- The rear half of a toy robot's right upper arm with its shoulder armour. The arm swings by hand, 35 degrees back to 100 forward.
- Datum: the shoulder's axis at the torso's side face; the halves part on a plane through it.
- Torso: an 18.3 hole in a 1.8 wall. A 10 x 2 rubber ring lies 10 inside. A stop post stands in front, 4 to 7.5 above the axis.
- Forearm: its top face is 21.2 out and 38.5 down, square to a line splayed 13 degrees outward. It has an eight-sided hole, 14.5 across flats, in a 1.8 wall, and a screw from the side 7.6 inside, into a boss that ends 6 outside the hole's axis.
- Front half: 5.4 bosses at 28.5 out, 7 up and at 18.5 out, 22 down. The first ends 2.6 behind the parting, the second on it. A lip, 0.8 thick and 1.2 high, stands on from the inner part of its wall.
- A coloured insert lies on a slope from 19.5 out, 26 up to 50.5 out, 3 up. Its tongue, 10 x 2, surrounds the first boss.
- Two 0.9 mm leads pass through.
- Loads: 10.5 N·m at the shoulder, 8.8 at the elbow. 60,000 a year.

Both joints are moulded on as half pegs, so closing the arm completes them. The shoulder's journal is 18 mm across with an 11 mm bore for the leads, and its collar has a 3 mm wall because it carries the stop's 10.5 N·m. A flange with an ear of 15.5 mm radius runs behind the torso's wall.

At the elbow an eight-sided peg, 14.4 mm across flats, takes the bending. Its modulus of about 210 mm³ gives 42 MPa at 8.8 N·m, close to the yield of ABS, so this is the place to test first. Half of a lug with a 2.9 mm eye takes the forearm's screw.

The shell is injection moulded with a 1.8 mm wall. Two wells take the screws from behind and fit over the front half's bosses. A slot lets the insert's tongue in, so the first screw's boss holds the insert too. Five inside corners of the armour have a 0.9 mm radius against knocks.

CAD program (build123d, mm):

```python
"""Right upper arm back.

The origin lies on the shoulder's axis in the robot's middle, 51.5 inside the torso's side face. Y is up and Z to the front.
The arm is drawn as a left one and mirrored at the end, so that outward is -X in the result.
"""

import math
from collections import namedtuple
from functools import cache
from itertools import pairwise
from build123d import *

WALL = 1.8
DRAFT = 1.0  # degrees, on the skin
FINE_DRAFT = 0.6  # degrees, on recesses, ribs and bosses
GAP = 0.15  # round a piece in its recess
RELIEF = 0.6  # height of flat details that follow a face
FAR = 70  # further than any wall lies from its parting
FRONT, BACK = 1, -1
LEAD_IN = 0.3
COVE = WALL / 2
LIP_T, LIP_H, LIP_PLAY, REBATE_H = 0.8, 1.2, 0.1, 1.35  # the inner part of a front half's wall stands on into a rebate in the back half
SEAT_GAP = 0.1  # between a limb and the wall that it is keyed into
PILOT_D, PILOT_DEEPEST, CLEAR_D, BOSS_D = 2.05, 20, 2.9, 5.4
WELL_D, WELL_WALL, SPIGOT = 5.6, 1.3, 1.0
Form = namedtuple("Form", "corners radius level flipped at angle", defaults=(False, (0, 0), 0))


def form(*corners, radius=WALL, level=0):
    """One armour plate or mass: its corners and edge radius. One with a radius under the wall stays solid."""
    return Form(corners, radius, level)


def through(*corners):
    """The corners and their mirror images about the parting."""
    return (*corners, *((u, v, -h) for u, v, h in corners if h))


def swung(corners, at, angle):
    """Corners turned about the pull, and moved to a place."""
    c, s = math.cos(math.radians(angle)), math.sin(math.radians(angle))
    return tuple((at[0] + p[0] * c - p[1] * s, at[1] + p[0] * s + p[1] * c, *p[2:]) for p in corners)


def set_at(forms, at, angle):
    return tuple(f._replace(at=at, angle=angle) for f in forms)


def rectangle(u0, u1, v0, v1):
    return ((u0, v0), (u1, v0), (u1, v1), (u0, v1))


def slope(degrees):
    return math.tan(math.radians(degrees))


CHEST_X = 51.5
ELBOW, SPLAY = (77, -57), 13  # the forearm hangs outward by SPLAY
ELBOW_DECK = 19  # from the elbow up to the face between forearm and upper arm
ARMOUR_X = 58
UPPER_ARM = (
    form((ARMOUR_X, 26, 30), (ARMOUR_X, 39, -8), (ARMOUR_X, 39, -17), (ARMOUR_X, 28, -28), (ARMOUR_X, -4, 26), (ARMOUR_X, -6, -24), (70, 27, 33), (68, 41, -8), (68, 41, -17), (71, 29, -29), (73, -9, 27), (74, -10, -26),
         (75, 35, -12), (101, 9, 17), (101, 9, -19), (101, 3, 18), (94, -21, 9), (94, -21, -14), (82, -19, 17), (82, -19, -19)),  # shoulder armour
    form(*through((100.5, 18, 5), (105.5, 10, 4), (105.5, 0, 4), (99, -17, 5), (91, -21, 6), (102, 8, 9), (96, -16, 9), (88, 6, 9), (86, -14, 9))),  # side ridge
    *set_at((form(*through((-19, ELBOW_DECK + SEAT_GAP, 9), (12.5, ELBOW_DECK + SEAT_GAP, 11), (-12, ELBOW_DECK + SEAT_GAP, 17), (6, ELBOW_DECK + SEAT_GAP, 17), (14, 32, 11), (-17.5, 30, 12), (-10, 62, 11), (-2, 60, 19), (11, 58, 19), (15, 58, 13))),), ELBOW, SPLAY),  # arm
    form((63, -13, 24), (76, -13, 24), (75, -26, 23), (66, -27, 23), (60, -6, 18), (79, -6, 18), (79, -31, 16), (63, -33, 16)),  # biceps
)
BICEPS_PAD, ARM_PLATE = ((66, -15.5), (73, -15.5), (72, -22.5), (68, -22.5)), ((65, -28), (78, -28), (77.5, -35), (68, -37))
UPPER_ARM_COVES = ((83.5, 14, -23), (70.5, 23.5, -26.5), (96, 4.5, -18), (98, 3, -12), (87, -18, -15.5))  # the inside corners that are rounded in the back of the shoulder armour
INSERT_SEAT = ((71, 26), (102, 3))  # the slope that carries the red insert
RIDGE_TOP = 14  # the side ridge ends in a land beside the insert, and not in a feather edge
PEG_COLLAR_R = 11
PEG_FLANGE_R = 10
EAR_AT = 2.5
STOP_BEVEL = 29
RING_BORE = 10
RING_BEHIND = 2.3
PEG = (-0.4, -0.2, 2.1, 2.25)  # the collar's end, the journal's two ends and the flange's start
PEG_STUB = ((-RING_BEHIND, PEG_FLANGE_R), (-2.1, 6.2), (-1.35, 6.2), (-1.25, RING_BORE / 2), (1.25, RING_BORE / 2), (1.3, 5.7), (2.4, 5.7), (3, 5.1), (3.1, 3))  # from the ring
PEG_BORE, STUB_BORE_R = (-2.6, -2.4, 2.4, 2.6), 3.3  # the same four places inside
KEY_R = 7.8
KEY = ((2.05, KEY_R), (2.2, 9.5), (4, 9.5), (4.2, 5))
LUG = (2.4, 10.7)
LUG_SCREW = (7.6, -9)
LUG_HALF = 3.2
ELBOW_LUG_ROOT, ELBOW_MOUTH_R = 4.2, 4  # the elbow's lug stands close to the axis, on an inner flange, and leaves the forearm's boss its length
Swivel = namedtuple("Swivel", "stop turn squeeze ear_r ring_at journal_r bore_r collar_wall")  # the two sides of the stop post, the range, the squeeze on the friction ring, the ear's radius, the ring's place, the journal, its bore, and the collar's wall
SHOULDER = Swivel((-7.5, -4), (-35, 100), 0.22, 15.5, 10, 9, 5.5, 3)
SHOULDER_COLLAR = 7.5
KEY_ROOT = 1.5
ARM_POSTS = ((80, 7, -2.6), (70, -22, 0))  # the first passes through the insert's tongue
TONGUE_W = 10


def convex(points):
    """The convex outline round some points, anticlockwise."""
    def chain(row):
        out = []
        for p in row:
            while len(out) > 1 and (out[-1][0] - out[-2][0]) * (p[1] - out[-2][1]) - (out[-1][1] - out[-2][1]) * (p[0] - out[-2][0]) < 1e-6:
                out.pop()
            out.append(p)
        return out[:-1]

    row = sorted({(round(p[0], 9), round(p[1], 9)) for p in points})
    return chain(row) + chain(row[::-1])


def sides(outline):
    """Each side's first corner and outward normal."""
    ends = list(zip(outline, (*outline[1:], outline[0])))
    way = math.copysign(1, sum(a[0] * b[1] - a[1] * b[0] for a, b in ends))
    return [(a, Vector(b[1] - a[1], a[0] - b[0]).normalized() * way) for a, b in ends]


def grown(outline, by):
    edges = sides(outline)
    return [tuple(Vector(*p) + (m + n) * (by / (1 + m.dot(n))))[:2] for (_, m), (p, n) in zip(edges[-1:] + edges, edges)]


@cache
def skeleton(f):
    """A form's corners, drawn in by its edge radius, and the outline on the parting that gives every side its draft."""
    heights = [c[2] - f.level for c in f.corners]
    heights = [h and h * (1 - f.radius / (max(heights) if h > 0 else -min(heights))) for h in heights]
    columns = []
    for column in list(zip(*f.corners))[:2]:
        low, high = min(column), max(column)
        under, over = (f.radius + max(way * (c - end) + abs(h) * slope(DRAFT) for c, h in zip(column, heights)) for way, end in ((-1, low), (1, high)))
        columns.append([low + under + (c - low) * (1 - (under + over) / (high - low)) for c in column])
    points = list(zip(*columns, heights))
    waist = rectangle(-500, 500, -500, 500)
    for _, n in sides(convex(points)):
        reach = max(n.X * u + n.Y * v + abs(h) * slope(DRAFT) for u, v, h in points)
        kept = []
        for p, q in zip(waist, (*waist[1:], waist[0])):
            s, t = (n.X * c[0] + n.Y * c[1] - reach for c in (p, q))
            kept += [p] * (s <= 0) + ([tuple(p[k] + (q[k] - p[k]) * s / (s - t) for k in (0, 1))] if s * t < 0 else [])
        waist = kept
    return [(u, v, h + f.level) for u, v, h in points if h], waist


def flat_sided(outlines):
    """The solid that some flat faces enclose."""
    return Solid(Shell([Face(Wire.make_polygon(outline)) for outline in outlines]))


@cache
def facets(f):
    """The faceted solid through a form's skeleton, one face to a plane."""
    points, waist = skeleton(f)
    corners, faces = [Vector(p) for p in (*points, *((u, v, f.level) for u, v in waist))], {}
    middle = sum(corners, Vector()) / len(corners)
    with BuildPart() as wrapped:
        ConvexPolyhedron(corners)
    for face in wrapped.faces():
        at, normal = face.center(), face.normal_at()
        plane = Plane(at, z_dir=normal * math.copysign(1, normal.dot(at - middle)))
        on = tuple(k for k, c in enumerate(corners) if abs((c - at).dot(normal)) < 1e-7)
        flat = {(round((corners[k] - at).dot(plane.x_dir), 9), round((corners[k] - at).dot(plane.y_dir), 9)): corners[k] for k in on}
        faces[on] = [flat[p] for p in convex(flat)]
    return flat_sided(faces.values())


@cache
def mass(f, inset=0):
    """A form with its edges blended; with an inset of one wall, the room inside it."""
    if f.at != (0, 0) or f.angle:
        return Pos(*f.at) * Rot(0, 0, f.angle) * mass(f._replace(at=(0, 0), angle=0), inset)
    if f.flipped:
        return mass(f._replace(flipped=False), inset).mirror(Plane.YZ)
    return facets(f).offset_3d([], f.radius - inset, tolerance=1e-6, kind=Kind.ARC) if f.radius > inset else facets(f)


def united(shapes):
    *rest, last = (solid for shape in shapes for solid in shape.solids())
    return Part(last.fuse(*rest).solids())


def masses(forms):
    return [mass(f, 0) for f in forms]


@cache
def room(forms, wall=WALL):
    return united(mass(f, wall) for f in forms if f.radius >= WALL)


def prism(outline, start, end, grow=0.0, draft=FINE_DRAFT):
    """An outline drawn out along the pull. It narrows from start to end by the draft; a negative draft widens it."""
    near, far = ([(u, v, h) for u, v in grown(outline, by)] for h, by in ((start, grow), (end, grow - abs(end - start) * slope(draft))))
    return flat_sided([near, far, *([near[k - 1], near[k], far[k], far[k - 1]] for k in range(len(near)))])


def embossed(f, outlines, side=FRONT):
    """Flat plates and ribs that follow a form's face."""
    reach = max(side * c[2] for c in f.corners) + 2 * RELIEF
    with BuildPart() as raised:
        add([prism(outline, 0, side * reach, reach * slope(FINE_DRAFT)) for outline in outlines])
        add(mass(f, -RELIEF), mode=Mode.INTERSECT)
    return raised.solids()


def through_parting(outline, half):
    """An outline drawn out to both sides of the parting, with draft."""
    return united([prism(outline, 0, half), prism(outline, 0, -half)])


def lathed(profile, at, arc=360):
    """A closed profile of (along, radius) turned about the X axis of a plane."""
    return Solid.revolve(Face(Wire.make_polygon([at.from_local_coords(corner) for corner in profile])), arc, Axis(at.origin, at.x_dir))


def spindle(stations, at):
    """A solid of revolution through stations of (along, radius)."""
    return lathed([(stations[0][0], 0), *stations, (stations[-1][0], 0)], at)


def upright(at, level=0, side=1):
    """A plane whose X runs along the pull, from a place at a height."""
    return Plane((at[0], at[1], level), x_dir=(0, 0, side), z_dir=(0, 1, 0))


def lying(at, angle, level=0):
    """A plane whose X lies in the parting."""
    return Plane((at[0], at[1], level), x_dir=swung([(1, 0, 0)], (0, 0), angle)[0], z_dir=(0, 0, 1))


def post(at, diameter, start, end, draft=0.0):
    """A round post or pin along the pull, widening from start to end by the draft."""
    return spindle([(0, diameter / 2), (abs(end - start), diameter / 2 + abs(end - start) * slope(draft))], upright(at, start, math.copysign(1, end - start)))


def octagonal(stations, at):
    """The same with eight flats, and corners on the parting."""
    with BuildPart() as keyed:
        for along, radius in stations:
            with BuildSketch(Plane(at.origin + at.x_dir * along, x_dir=at.y_dir, z_dir=at.x_dir)):
                RegularPolygon(radius, 8)
        loft(ruled=True)
    return keyed.part


def ceiling(inside, at, side):
    """How far a room reaches along the pull at a place."""
    return side * max(side * point.Z for point, _ in inside.find_intersection_points(Axis((at[0], at[1], 0), (0, 0, 1))))


def pilot(at, mouth, end):
    """A screw's pilot hole, with its lead-in."""
    depth, r = min(abs(end - mouth), PILOT_DEEPEST), PILOT_D / 2
    return spindle([(-0.2, r + LEAD_IN + 0.2), (LEAD_IN, r), (depth, r - depth * slope(FINE_DRAFT))], upright(at, mouth, math.copysign(1, end - mouth)))


def well_bore(at, side):
    """The socket for the other half's boss, the screw's clearance hole and the well for its head."""
    socket = BOSS_D / 2 + 0.1
    return spindle([(-SPIGOT - 0.1, socket + LEAD_IN), (LEAD_IN - SPIGOT, socket), (0, socket), (0, CLEAR_D / 2), (WALL, CLEAR_D / 2), (WALL, WELL_D / 2), (FAR, WELL_D / 2 + FAR * slope(FINE_DRAFT))], upright(at, at[2], side))


def seam(forms, side, ports, recess=None):
    """The room and the inner part of its wall, just behind the parting: the back half loses it as a rebate, the front half keeps it as a lip that stops at each port."""
    outer, depth = (WALL - LIP_T, LIP_H) if side == FRONT else (WALL - LIP_T - LIP_PLAY, REBATE_H)
    breaks = [(convex([(corner.X, corner.Y) for corner in section(port, Plane.XY.offset(0.05), mode=Mode.PRIVATE).vertices()]), LIP_PLAY) for port in ports if side == FRONT]
    gaps = [prism(outline, 1, -2 * depth, gap, -FINE_DRAFT) for outline, gap in (*breaks, *([(recess, GAP + outer)] if recess else []))]
    layer = prism(rectangle(-450, 450, -450, 450), -depth, 0.5, draft=0)
    band = united(mass(f, outer) & layer for f in forms if f.radius >= WALL and min(c[2] for c in f.corners) < 0)
    return band.cut(*gaps) if gaps else band


def edges_at(shape, places):
    """The edges whose middles lie nearest to some places."""
    middles = [(edge.center(), edge) for edge in shape.edges()]
    return [min(middles, key=lambda middle: (middle[0] - Vector(place)).length)[1] for place in places]


def pocket(top, outline, floor, rounded=()):
    """A panel's recess. Its floor is rounded into the wall along a run of its corners."""
    with BuildPart() as recess:
        add(prism(outline, floor, top, GAP, -FINE_DRAFT))
        if rounded:
            fillet(edges_at(recess, [((a[0] + b[0]) / 2, (a[1] + b[1]) / 2, floor) for a, b in pairwise(rounded)]), COVE)
    return recess.part


def void(inside, side, level=0, recesses=(), tapped=(), wells=(), keep=(), lip=None, coves=()):
    """All that is cut from a skin to leave the shell on one side of its parting.

    recesses: as for pocket. tapped, wells: place and joint height of the bosses that screws bite into, and of
    the wells that take the screws' heads and locate the other half's bosses. keep: ribs and pads that stay in the room. lip: the seam.
    coves: the room's edges that are rounded.
    """
    bosses = [post(p, BOSS_D, p[2], level + side * FAR, FINE_DRAFT) for p in tapped]
    tubes = [post(p, WELL_D + 2 * WELL_WALL, p[2] - side * SPIGOT, level + side * FAR, FINE_DRAFT) for p in wells]
    housings = [prism(outline, floor - side * WALL, level + side * FAR, GAP + WALL, -FINE_DRAFT) for outline, floor, *_ in recesses]
    hollow = inside.cut(*housings) if housings else inside
    if coves:
        hollow = hollow.fillet(COVE, edges_at(hollow, coves))
    pilots = [pilot(p, p[2], ceiling(hollow, p, side)) for p in tapped]
    other_half = prism(rectangle(-450, 450, -450, 450), level, level - side * 2 * FAR, draft=0)
    if lip:
        other_half = other_half.cut(lip) if side == FRONT else other_half.fuse(lip)
    hollow = united([other_half, hollow])
    if bosses or tubes or keep:
        hollow = hollow.cut(*(solid for shape in (*bosses, *tubes, *keep) for solid in shape.solids()))
    return [*hollow.solids(), *(pocket(level + side * FAR, *recess) for recess in recesses), *pilots, *(well_bore(p, side) for p in wells)]


def stop_face(side):
    """A side of the stop post, seen along the peg. Far from the middle it is bevelled to a radial face, so that the ear ends square."""
    return (side, abs(side) / slope(STOP_BEVEL)), (side, FAR)


def swivel_peg(at, collar, swivel):
    """Collar, journal, flange and the stub for the friction ring. The flange's ear has a gap whose ends meet the stop post flat."""
    (low, high), (back, forward), end = swivel.stop, swivel.turn, swivel.ring_at - RING_BEHIND
    gap = ((0, 0), *swung(stop_face(high + 0.05), (0, 0), -forward), (0, FAR), *swung(stop_face(low - 0.05)[::-1], (0, 0), -back))
    journal = zip(PEG, (PEG_COLLAR_R, swivel.journal_r, swivel.journal_r, PEG_FLANGE_R))
    with BuildPart() as ear:
        add(lathed(((EAR_AT - 0.15, 9), (EAR_AT, swivel.ear_r - 2), (EAR_AT + 1.6, swivel.ear_r), (end - 0.2, swivel.ear_r), (end - 0.05, 9)), at))
        with BuildSketch(Plane(at.origin, x_dir=at.y_dir, z_dir=at.x_dir)):
            Polygon(*gap, align=None)
        extrude(amount=swivel.ring_at, mode=Mode.SUBTRACT)
    return united([spindle([(-collar, PEG_COLLAR_R), *journal, *((swivel.ring_at + s, r) for s, r in PEG_STUB)], at), ear.part])


def swivel_bore(at, collar, swivel):
    """The way for the wires. It widens inside a flange that is thick enough to be cored out."""
    start, end, bore, cored = EAR_AT + 1.5, swivel.ring_at - RING_BEHIND - 1.7, STUB_BORE_R, PEG_FLANGE_R - WALL
    chamber = ((start, bore), (start + 0.1, cored), (end - 0.1, cored), (end, bore)) if end - start > WALL else ()
    mouth = PEG_COLLAR_R - swivel.collar_wall
    journal = zip(PEG_BORE, (mouth, swivel.bore_r, swivel.bore_r, bore))
    return spindle([(-collar - 2.5, mouth), *journal, *chamber, (swivel.ring_at + PEG_STUB[-1][0] + 0.5, bore)], at)


def placed(at, outline):
    """Points of a peg's plane, in the piece's coordinates."""
    return [tuple(at.from_local_coords(p))[:2] for p in outline]


def keyed_peg(at):
    return octagonal([(-KEY_ROOT, KEY_R), *KEY], at)


def elbow_bore(at):
    return octagonal([(-KEY_ROOT - 2.5, KEY_R - 2), (KEY[1][0], KEY_R - 2), (LUG[0], ELBOW_MOUTH_R), (KEY[-1][0] + 0.4, ELBOW_MOUTH_R)], at)


def cross_lug(at):
    """The elbow's lug stands across the upper arm's parting, since the forearm's halves close from the sides."""
    return through_parting(placed(at, rectangle(*LUG, ELBOW_LUG_ROOT, ELBOW_LUG_ROOT + WALL)), LUG_HALF + 0.8)


def cross_lug_eye(at):
    return spindle([(ELBOW_LUG_ROOT - 0.5, CLEAR_D / 2), (ELBOW_LUG_ROOT + WALL + 0.5, CLEAR_D / 2)], Plane(at.from_local_coords((LUG_SCREW[0], 0)), x_dir=at.y_dir, z_dir=(0, 0, 1)))


SHOULDER_PEG = lying((CHEST_X, 0), 180)
ELBOW_PEG = lying(swung([(0, ELBOW_DECK)], ELBOW, SPLAY)[0], SPLAY - 90)
INSERT_RECESS = (*INSERT_SEAT, (INSERT_SEAT[1][0] - 0.35, RIDGE_TOP), (INSERT_SEAT[1][0] + 5, RIDGE_TOP), (INSERT_SEAT[1][0] + 5, 50), (INSERT_SEAT[0][0], 50))
INSERT_SLOPE = (INSERT_SEAT[1][1] - INSERT_SEAT[0][1]) / (INSERT_SEAT[1][0] - INSERT_SEAT[0][0])


def insert_seat_z(x):
    return INSERT_SEAT[0][1] + INSERT_SLOPE * (x - INSERT_SEAT[0][0])


@cache
def upper_arm_skin():
    return united([*masses(UPPER_ARM), *embossed(UPPER_ARM[3], [BICEPS_PAD]), *embossed(UPPER_ARM[2], [ARM_PLATE]), swivel_peg(SHOULDER_PEG, SHOULDER_COLLAR, SHOULDER), keyed_peg(ELBOW_PEG), cross_lug(ELBOW_PEG)])


def upper_arm_ports():
    x = ARM_POSTS[0][0]
    left, right = x - TONGUE_W / 2 - 0.4, x + TONGUE_W / 2 + 0.4
    slot = prism(((left, insert_seat_z(left) - 3.2), (right, insert_seat_z(right) - 3.2), (right, insert_seat_z(right) + 1), (left, insert_seat_z(left) + 1)), -REBATE_H, REBATE_H, draft=0)
    return [swivel_bore(SHOULDER_PEG, SHOULDER_COLLAR, SHOULDER), elbow_bore(ELBOW_PEG), cross_lug_eye(ELBOW_PEG), slot]


def upper_arm_half(side, **inside):
    with BuildPart() as arm:
        add(upper_arm_skin(), clean=False)
        add([*void(room(UPPER_ARM), side, recesses=[(INSERT_RECESS, -side * 0.01)], lip=seam(UPPER_ARM, side, upper_arm_ports(), INSERT_RECESS), **inside), *upper_arm_ports()], mode=Mode.SUBTRACT)
    return arm.part


@cache
def make_left_upper_arm_back():
    return upper_arm_half(BACK, wells=ARM_POSTS, coves=UPPER_ARM_COVES)


piece = make_left_upper_arm_back()

result = piece.mirror(Plane.YZ)
```
